A tool tray swings about a vertical M8 bolt in a clevis, and this piece joins its arm to that pivot. Take the bolt's axis at mid-height as zero. The clevis has a 27.2 mm gap, shared with two 1.6 mm friction washers. A bronze bush, 12 mm outside, runs on the bolt. The arm, a 20 mm steel tube, is welded on squarely with its end 32 mm from the axis. The swing must end at 45° to each side against the clevis's back, which stands 31.1 mm from the axis at the level of the hub's edges. A 50 N load at the tray's far corner gives 19 N·m. Indoors; 50 a year.

Between the washers there are 27.2 − 3.2 = 24 mm, so 24 mm square bar fits as sold. It also gives a 2 mm ledge round the 20 mm tube for the weld.

The bar is 64 mm long with the pivot in the middle. At 45° its corner reaches 12 cos 45° + 32 sin 45° = 31.1 mm and meets the clevis's back. The hub is thus its own stop in both directions.

A 12 mm hole, reamed for the pressed bush, leaves 6 mm on each side. Across it the section modulus is 12 x 24²/6 = 1,152 mm³, so 19 N·m gives about 17 MPa. Mild steel is enough and welds easily. The work is a saw cut, a drilled hole and a reamer. It is painted after welding.

CAD program (FreeCAD, mm):

```python
"""Tray hub."""

import FreeCAD as App
import Part
from FreeCAD import Vector

HUB = 24
HUB_L = 64
PIVOT_BUSH_D = 12
DOWN = Vector(0, 0, -1)

hub = Part.makeBox(HUB, HUB_L, HUB, Vector(-HUB / 2, -HUB_L / 2, -HUB / 2))
bore = Part.makeCylinder(PIVOT_BUSH_D / 2, HUB, Vector(0, 0, HUB / 2), DOWN)

result = hub.cut(bore)
Part.show(result)
```
